A robot's head turns on a small drive; design the neck that holds this drive above the torso. 100 a year.

Datum: yaw axis, z = 0 on the torso's roof, y backward.

- Roof: M4 threads at (±31, -12) and (±31, 28); lead hole of 30 mm at (0, 8).
- Collar round the foot: clear space x = ±38, y = -20 to 41, up to z = 11; above that x = ±29, y = -19 to 39.
- Drive: 38 mm flange resting at z = 98. Below it a 29.96 mm body reaches 26 mm down, with M2 threads 12.5 mm below the flange, in front and at both sides. A 2 mm pin stands 3 mm out of the flange at (-6.5, 15.7), with a 0.2 mm chamfer.
- Four leads up to 3.8 mm thick rise from the roof hole. Three of them, 10.8 mm wide side by side, pass behind the drive, at least 19 mm from the axis. The fourth is the drive's own and enters its underside at (0, 11.3).

The drive gives 2.1 N m steadily and 6.4 N m at peak. The head weighs about 1.3 kg.

The neck has to be a slim tube with a socket, a hollow inside and a lead channel behind. That shape is awkward to mill, so it is printed in PA12, and the pin's hole is reamed.

The socket is 30.4 mm wide and 27 mm deep, 1 mm more than the drive. Around it the neck is about 44 mm across and nearly round, which leaves 6.8 mm of wall. A groove 13 mm wide is sunk into the back, with its floor 19 mm from the axis. The leads climb inside. Three leave through a window at the back and rise in this groove, and the drive's own goes up through the socket's open bottom. A further window in front, 22 mm wide, gives a finger access to them; those at the sides, at most 13 mm wide, are for tweezers.

A 6 mm flange, 72 x 57.5 mm, takes the four M4 screws inside the collar.

The weak spot is the pin. At 2.1 N m it presses 124 N on 2 x 2.8 mm, or 22 MPa. At 6.4 N m this is 67 MPa, too much for nylon alone, so the three screws must share it. In the usual 2.4 mm holes they do so too late: they have 0.2 mm of play all round, and the drive is as loose in its socket. But for friction it then swings about the pin, by a third of a degree, until the front screw strikes, and the other two are still free. So the holes are 2 mm, drilled from outside through a jig that sits in the socket like the drive, with its own pin, and has an arm down the outside to guide the drill at each hole. The front one is drilled first, and a peg through it keeps the jig from swinging during the other two. Each screw then bears on 2 x 3.3 mm. With the pin that makes 25.4 mm², or about 15 MPa at peak if all four bear evenly. That is to be tested.

The part in CadQuery (millimetres):

```python
"""Neck. Here the torso's roof is at z = 527 and the yaw axis at y = 5."""

import math
import cadquery as cq

SCREW = {2: dict(bore=4.3), 4: dict(clear=4.5, bore=7.8)}


def polar(r, angle):
    return r * math.cos(math.radians(angle)), r * math.sin(math.radians(angle))


def section(z, x, y0, y1, n):
    """The outline at height z: x to each side, y0 to y1 deep. n: 2 an ellipse, 3 full, 6 nearly square."""
    y, half, edges = (y0 + y1) / 2, (y1 - y0) / 2, []
    for side in (1, -1):
        fine = []
        for k in range(201):
            t = k * math.pi / 200
            u = side * x * abs(math.sin(t)) ** (2 / n) * (0 < k < 200)
            v = y + half * math.copysign(abs(math.cos(t)) ** (2 / n), math.cos(t))
            fine.append(cq.Vector(u, v, z))
        run = [0]
        for a, b in zip(fine, fine[1:]):
            run.append(run[-1] + (b - a).Length)
        points = [fine[0]]
        for k in range(1, 14):
            s = run[-1] * k / 14
            i = max(j for j, r in enumerate(run) if r <= s)
            points.append(fine[i] + (fine[i + 1] - fine[i]) * ((s - run[i]) / (run[i + 1] - run[i])))
        points.append(fine[-1])
        tangents = [cq.Vector(side * way * run[-1] / 14, 0, 0) for way in (1, -1)]
        edges.append(cq.Edge.makeSpline(points, tangents=tangents, parameters=list(range(15)), scale=False))
    return cq.Wire.assembleEdges(edges)


def even(rows, count):
    """Rows at even steps, on curves that pass through the given ones and never overshoot them."""
    steps = [math.hypot(b[0] - a[0], max(abs(v - u) for u, v in zip(a[1:4], b[1:4]))) for a, b in zip(rows, rows[1:])]
    rates = [[(v - u) / h for u, v in zip(a, b)] for a, b, h in zip(rows, rows[1:], steps)]
    slopes = [rates[0], *([2 * p * q / (p + q) if p * q > 0 else 0 for p, q in zip(a, b)] for a, b in zip(rates, rates[1:])), rates[-1]]
    out = []
    for i in range(count):
        s, k = i * sum(steps) / (count - 1), 0
        while k < len(steps) - 1 and s > steps[k]:
            s, k = s - steps[k], k + 1
        t, h = s / steps[k], steps[k]
        out.append([(1 + 2 * t) * (1 - t) ** 2 * a + t * (1 - t) ** 2 * h * p + t * t * (3 - 2 * t) * b + t * t * (t - 1) * h * q for a, b, p, q in zip(rows[k], rows[k + 1], slopes[k], slopes[k + 1])])
    return out


def body(rows):
    """A smooth solid along z through rows (z, x, y0, y1, n)."""
    return cq.Workplane(obj=cq.Solid.makeLoft([section(*r) for r in even(rows, 14)]))


def drop(u0, v0, r0, u1, v1, r1, plane):
    """A teardrop: the band round two circles."""
    way = math.degrees(math.atan2(v1 - v0, u1 - u0))
    half = math.degrees(math.acos((r0 - r1) / math.hypot(u1 - u0, v1 - v0)))

    def first(angle):
        du, dv = polar(r0, angle)
        return u0 + du, v0 + dv

    def second(angle):
        du, dv = polar(r1, angle)
        return u1 + du, v1 + dv

    return (
        cq.Workplane(plane)
        .moveTo(*first(way - half))
        .lineTo(*second(way - half))
        .threePointArc(second(way), second(way + half))
        .lineTo(*first(way + half))
        .threePointArc(first(way + 180), first(way - half))
        .close()
    )


# the yaw module, size 8
E = dict(rim=19, body=15, shoulder=17, side_at=29.5, side_m=2, gear_r=17, dowel=2, dowel_length=6, dowel_at=292.5)

RIB_TOP = 521
TOP_THICK = 6
NECK_Y, NECK_LOW, NECK_TOP, NECK_FOOT = 5, RIB_TOP + TOP_THICK, 625, 6
NECK_FACE = NECK_TOP + E["shoulder"]
NAPE = NECK_Y + E["rim"]    # floor of the groove for the head's leads
NECK = ((NECK_LOW + 2, 28, -9, 43, 2.8), (555, 26, -5, 40, 2.6), (578, 24, -5, 35, 2.6), (601, 23, -16, 29, 2.6), (NECK_TOP, 22, -17, 27, 2.4))


def key_pin_hole():
    """Size 8 has no room for a radial dowel: a pin stands in the housing's flange, half of it in the socket's face."""
    x, y = polar(E["gear_r"], E["dowel_at"] + 180)    # the module is turned half round
    d, depth = E["dowel"], E["dowel_length"] / 2 + 1
    return (
        cq.Workplane("XZ", origin=(x, NECK_Y + y, NECK_TOP))
        .polyline([(0, 0), (d / 2, 0), (d / 2, -depth), (0, -depth - 0.3 * d)])
        .close()
        .revolve(360, (0, 0, 0), (0, 1, 0))
    )


foot = (
    cq.Workplane("XY", origin=(0, 15.75, NECK_LOW))
    .box(72, 57.5, NECK_FOOT, centered=(True, True, False))
    .edges("|Z")
    .fillet(6)
)
neck = body(NECK).union(foot)

socket_r = E["body"] + 0.2
socket = (
    cq.Workplane("XZ", origin=(0, NECK_Y, NECK_TOP))
    .polyline([(0, 0), (socket_r, 0), (socket_r, -27), (13, -29), (13, -31), (0, -31)])
    .close()
    .revolve(360, (0, 0, 0), (0, 1, 0))
)
neck = neck.cut(socket)
neck = neck.cut(body(((NECK_LOW - 1, 17, 1, 32, 2.5), (555, 19, 2, 33, 2.5), (578, 16.5, 2, 28, 2.5), (597, 14, -6, 22, 2.2))))
neck = neck.cut(drop(0, 560, 11, 0, 581, 6, "XZ").extrude(50, both=True))
neck = neck.cut(drop(16, 570, 6.5, 9, 594, 5.5, "YZ").extrude(40, both=True))

# cable way
cable_way = (
    cq.Workplane("XY", origin=(0, NAPE + 10, 575))
    .box(13, 20, NECK_TOP - 575, centered=(True, True, False))
    .edges("|Z")
    .fillet(2)
)
neck = neck.cut(cable_way)

neck = neck.cut(
    cq.Workplane("XZ", origin=(0, -12, NECK_LOW + 13))
    .pushPoints([(8, 0), (-8, 0)])
    .circle(3.4 / 2)
    .extrude(-8)
)
neck = neck.cut(key_pin_hole())

head, hole = SCREW[E["side_m"]]["bore"] / 2, E["side_m"] / 2    # drilled to the screws' own size through a jig, so that they share the torque with the pin
for x, y in ((-1, 0), (0, -1), (1, 0)):
    plane = cq.Plane(
        origin=(18.5 * x, NECK_Y + 18.5 * y, NECK_FACE - E["side_at"]),
        xDir=(0, 0, 1),
        normal=(x, y, 0),
    )
    neck = neck.cut(cq.Workplane(plane).circle(head).extrude(8))
    neck = neck.cut(cq.Workplane(plane).circle(hole).extrude(-4))

neck_screws = cq.Workplane("XY", origin=(0, 13, NECK_LOW + NECK_FOOT)).rarray(62, 40, 2, 2)
neck = neck.cut(neck_screws.circle(SCREW[4]["bore"] / 2).extrude(20))
neck_screws = cq.Workplane("XY", origin=(0, 13, NECK_LOW + NECK_FOOT)).rarray(62, 40, 2, 2)
neck = neck.cut(neck_screws.circle(SCREW[4]["clear"] / 2).extrude(-NECK_FOOT))

result = neck
```
